Between the flat coolant tubes of a truck radiator, this part takes heat from the tube walls and gives it to the passing air. The tubes are clad aluminium, 56 mm deep in the direction of the air, with gaps of 7.6 between them. Each gap is 875 high between the headers, and two of these parts stand end to end in it. Air arrives at 8 m/s, up to 60 K cooler than the coolant, and each part should shed about 1 kW. The tubes hold 2 bar and press on it from both sides. A radiator takes 138 of them, or 2,760,000 a year.

The part needs much surface for little metal, so I fold it from 0.1 aluminium 3003 foil on a fin machine. The tubes' cladding brings the filler, and the foil can stay bare. It is 7.6 high, to touch both tubes at every crest, and 54 deep, 1 short of the tubes at each face.

There are 242 walls at 1.8 pitch, about 435 long, so two fit the gap with a little to spare. Plain walls would let a thick layer of slow air build up over the whole 54. I lance the foil into six strips of 9, each shifted half a pitch from the last, so the air keeps meeting fresh edges.

Thin foil conducts well enough here: at 150 W/m²K a wall works at about 92% of its ideal. The tubes' pressure puts only 0.2 × 1.8 / 0.1 = 3.6 MPa on it.

The part in build123d (millimetres):

```python
"""Fin. Foil folded to and fro along x; the air passes along y and meets a fresh edge at each strip, half a pitch aside."""

from build123d import *

TUBE_PITCH = 9.6
TUBE_THICK = 2
FIN_FOIL, FIN_PITCH, FIN_DEPTH = 0.1, 1.8, 54
FIN_WALLS, FIN_STRIPS = 242, 6
FIN_HEIGHT = TUBE_PITCH - TUBE_THICK  # as squeezed in the stack

over, under, half, strip_l = [], [], FIN_FOIL / 2, FIN_DEPTH / FIN_STRIPS
for k in range(0, FIN_WALLS, 2):
    rise, fall = k * FIN_PITCH, (k + 1) * FIN_PITCH
    over += [(rise - half, FIN_FOIL), (rise - half, FIN_HEIGHT), (fall + half, FIN_HEIGHT), (fall + half, FIN_FOIL)]
    under += [(rise + half, 0), (rise + half, FIN_HEIGHT - FIN_FOIL), (fall - half, FIN_HEIGHT - FIN_FOIL), (fall - half, 0)]
with BuildPart() as strip:
    with BuildSketch(Plane.XZ):
        Polygon(*under, (over[-1][0], 0), *over[-2:0:-1], (-half, 0), align=None)
    extrude(amount=-strip_l)
with BuildPart() as fin:
    with Locations(*[(k % 2 * FIN_PITCH / 2, k * strip_l - FIN_DEPTH / 2) for k in range(FIN_STRIPS)]):
        add(strip.part)

result = fin.part
```
